Line and neutral in our cord connector each need a conductor from the inlet's pin to the screw terminal: 400,000 a year, 10 A, no more than 45 K rise at 12.5 A.

Datum: the pin's axis where it crosses the connector's face. The pin is 2 x 4 mm (4 upright) and reaches 12 mm in, through a slot 2.6 wide in a 1.4 mm face. The chamber behind is 5.1 wide at the face and 5.4 at 18.8 mm; its floor is 2.6 below the axis at the face, and from 18.8 mm back it drops to 3.6 below. Headroom is 3.5 above the axis.

A bulkhead 29 to 30.6 mm back has a slot 3.5 x 1, with its lower edge 3.4 below the axis. The terminal centres on 33.4 mm. Its cage has a window 3.4 wide, and its screw presses down on the conductor while the core is squeezed against the underside. Ledges carry the conductor up to 37.4 mm. Tightening must not twist the end that meets the pin out of line.

One piece from pin to terminal avoids a joint that could heat up. It is C260 brass strip, 0.8 mm thick, formed in a progressive die and then tinned.

The tail is 3.3 mm wide, to pass the slot and nearly fill the cage's window. It carries 10 / (3.3 x 0.8) = 3.8 A/mm².

Behind the pin the strip folds up into a channel 5.2 mm wide, with 0.1 mm a side in the chamber. The channel takes the twist of the terminal screw, so the front stays in line. Two leaves, 4.6 mm tall, run forward from its walls and close to a 1.3 mm throat about 8 mm behind the face. A 2 mm pin spreads each by some 0.35 mm; I estimate 9 N a leaf, to be tested.

The tips flare to a 2.6 mm mouth, as wide as the face slot, so a pin lands on the flare and not on a cut end. One channel wall is shorter than the other, and a shoulder fills the space beside it.

CAD program (CadQuery, mm):

```python
"""Contact; y runs back from the connector's face, z up from the tail's underside, 3.4 below the pin's axis."""

import math

import cadquery as cq

PLAY = 0.1
NECK_END = 29
STRIP = 0.8
STRIP_R = 0.7
CONTACT_W = 5.2
CONTACT_H = 6.2
LEAF_H = 4.6
TAIL_W = 3.3
CHANNEL_Y, SHORT_WALL, LONG_WALL, RELIEF = 18.8, 23, 26.5, 0.8
LIVE_SHOULDER = 2.4
LEAF_X = (CONTACT_W - STRIP) / 2
LEAF = [(LEAF_X, CHANNEL_Y), (LEAF_X, 17.6), (1, 7.8), (1.65, 6.7)]  # a 1.3 throat: 9 N a leaf on the 2 mm pin, and 0.2 left to the wall
CAGE_L = 5.4
BULKHEAD = 1.6
BARRIER = 1.2
BAY_L = CAGE_L + 2 * PLAY
LIVE_Y = NECK_END + BULKHEAD + BAY_L / 2
SIDES = (-1, 1)


def folded(plane, points, thickness, radius):
    """The edge of a strip that is bent along its middle line."""
    points = [cq.Vector(*p) for p in points]
    normals = [cq.Vector(a.y - b.y, b.x - a.x).normalized() for a, b in zip(points, points[1:])]
    half = thickness / 2

    def bends(side):
        """Start, middle and end of each bend's arc, at a distance from the middle line."""
        arcs = []
        for p, n, m in zip(points[1:], normals, normals[1:]):
            turn = math.copysign(radius + half, n.cross(m).z)
            centre = p + (n + m) * (turn / (1 + n.dot(m)))
            arcs.append([centre + v * (side - turn) for v in (n, (n + m).normalized(), m)])
        return arcs

    start, end = normals[0] * half, normals[-1] * half
    first, last = points[0], points[-1]
    edge = plane.moveTo((first + start).x, (first + start).y)
    for a, b, c in bends(half):
        edge = edge.lineTo(a.x, a.y).threePointArc(b, c)
    edge = edge.lineTo((last + end).x, (last + end).y).lineTo((last - end).x, (last - end).y)
    for a, b, c in reversed(bends(-half)):
        edge = edge.lineTo(c.x, c.y).threePointArc(b, a)
    return edge.lineTo((first - start).x, (first - start).y).close()


def tail_outline(terminal_y, shoulder):
    """A contact's flat floor: the channel's base, the shoulder and the tail."""
    base, tail, end = CONTACT_W / 2 - STRIP - STRIP_R, TAIL_W / 2, terminal_y + BAY_L / 2 + BARRIER
    return [(base, CHANNEL_Y), (base, SHORT_WALL + RELIEF), (shoulder, SHORT_WALL + RELIEF), (shoulder, NECK_END - 1.5), (LIVE_SHOULDER - PLAY, NECK_END),
            (tail, NECK_END), (tail, end - 0.3), (tail - 0.3, end), (0.3 - tail, end), (-tail, end - 0.3), (-tail, LONG_WALL + RELIEF), (-base, LONG_WALL + RELIEF), (-base, CHANNEL_Y)]


terminal_y = LIVE_Y
shoulder = LIVE_SHOULDER

contact = cq.Workplane("XY").polyline(tail_outline(terminal_y, shoulder)).close().extrude(STRIP)
for s, end in zip(SIDES, (LONG_WALL, SHORT_WALL)):
    wall = folded(
        cq.Workplane("XZ", origin=(0, end, 0)),
        [(0, STRIP / 2), (s * LEAF_X, STRIP / 2), (s * LEAF_X, CONTACT_H)],
        STRIP,
        STRIP_R,
    ).extrude(end - CHANNEL_Y)
    leaf = folded(
        cq.Workplane("XY", origin=(0, 0, CONTACT_H - LEAF_H)),
        [(s * x, y) for x, y in LEAF],
        STRIP,
        STRIP_R,
    ).extrude(LEAF_H)
    contact = contact.union(wall).union(leaf)

result = contact
```
